A light sensor with a forked body, which the user may add later, must be able to count the turning of a robot car's 80 mm wheel in steps of 15 mm of travel or less. The part that it reads sits on the free end of the gear motor's shaft, which stands 9 mm out of the gearbox and is 5.4 mm across, with two flats 3.7 mm apart that start at a shoulder 1 mm out. A collar 9 mm across rises 0.4 mm from the gearbox round the shaft, and fixed nuts come within 19 mm of the axis. The part is pushed on by hand, must stay on without glue or screw although the shaft's flats scatter by 0.1 mm, and carries no load but its own weight. Indoor use; 80,000 a year.

An 80 mm wheel rolls 251 mm a turn, so 20 slots give 12.6 mm a step. They sit in a 25 mm disc, well inside the nuts, and are 1.2 mm wide, so the mould's steel blades stay sturdy. The disc is injection moulded in acetal, 2 mm thick, with 1 degree of draft on edge and slots.

Grip is the main problem. The middle is thickened to 3.2 mm, and four crush ribs, two on each flat, run through it. Their tips stand 3.45 mm apart, 0.25 mm tight on the shaft. If disc and shaft are each 0.1 mm off the wrong way, 0.05 mm remains. A lead-in at the mouth helps the disc start straight.

Pushed home, it stops at the shoulder, 0.6 mm clear of the collar. For a sensor, the user stops with the shaft 1 mm proud, which leaves 4.8 mm to the gearbox for the fork's arm.

CAD program (CadQuery, mm):

```python
"""Encoder disc. Its face towards the gearbox is z = 0, 1 mm out from the gearbox when pushed home, and +z points to the shaft's free end."""

from math import radians, sqrt, tan
import cadquery as cq

DRAFT = 1  # degrees, on moulded walls
SHAFT_D = 5.4
SHAFT_FLAT = 3.7
SEAT_PLAY, SEAT_DRAFT, LEAD_IN = 0.05, 0.5, 0.3
CRUSH_D, CRUSH_PITCH = 0.6, 3
DISC_GRIP = 0.25  # over the whole seat: the ribs are the disc's only hold, so they grip by more than disc and shaft scatter
DISC_D, DISC_T = 25, 2
DISC_HUB_D, DISC_HUB_T, DISC_HUB_SLOPE = 13, 3.2, 60  # past the lead-in, the seat is half the shaft's diameter long
DISC_SLOTS, DISC_SLOT_W, DISC_SLOT_R = 20, 1.2, 0.4
DISC_SLOT_IN, DISC_SLOT_OUT = 7.5, 11  # radii


def flatted(d, across):
    """A circle with two flats: the section of the gear motor's shaft."""
    r, y = d / 2, across / 2
    x = sqrt(r**2 - y**2)
    return (
        cq.Workplane("XY")
        .moveTo(-x, -y)
        .lineTo(x, -y)
        .threePointArc((r, 0), (x, y))
        .lineTo(-x, y)
        .threePointArc((-r, 0), (-x, -y))
        .close()
    )


def shaft_seat(depth, grip):
    """The room for the shaft, from its mouth at z = 0. The walls have draft, and two straight, rounded ribs on each flat run to the far end."""
    play = SEAT_PLAY + 2 * depth * tan(radians(SEAT_DRAFT))
    ribs = (
        cq.Workplane("XY")
        .rarray(CRUSH_PITCH, SHAFT_FLAT + CRUSH_D - grip, 2, 2)
        .circle(CRUSH_D / 2)
        .extrude(depth)
    )
    lead_in = flatted(SHAFT_D + 2 * LEAD_IN, SHAFT_FLAT + 2 * LEAD_IN).extrude(2 * LEAD_IN, taper=45)
    return (
        flatted(SHAFT_D + play, SHAFT_FLAT + play)
        .extrude(depth, taper=SEAT_DRAFT)
        .cut(ribs)
        .union(lead_in)
    )


slot_section = (
    cq.Sketch()
    .rect(DISC_SLOT_OUT - DISC_SLOT_IN, DISC_SLOT_W)
    .vertices()
    .fillet(DISC_SLOT_R)
)
slot = cq.Workplane("XY").placeSketch(slot_section).extrude(DISC_T, taper=DRAFT).val()
slots = (
    cq.Workplane("XY")
    .polarArray((DISC_SLOT_IN + DISC_SLOT_OUT) / 2, 0, 360, DISC_SLOTS)
    .eachpoint(lambda loc: slot.moved(loc))
)

disc = (
    cq.Workplane("XZ")
    .polyline([
        (0, 0),
        (DISC_D / 2 - DISC_T * tan(radians(DRAFT)), 0),
        (DISC_D / 2, DISC_T),
        (DISC_HUB_D / 2, DISC_T),
        (DISC_HUB_D / 2 - (DISC_HUB_T - DISC_T) * tan(radians(DISC_HUB_SLOPE)), DISC_HUB_T),
        (0, DISC_HUB_T),
    ])
    .close()
    .revolve(360, (0, 0, 0), (0, 1, 0))
    .cut(slots)
    .cut(shaft_seat(DISC_HUB_T, DISC_GRIP))
)

result = disc
```
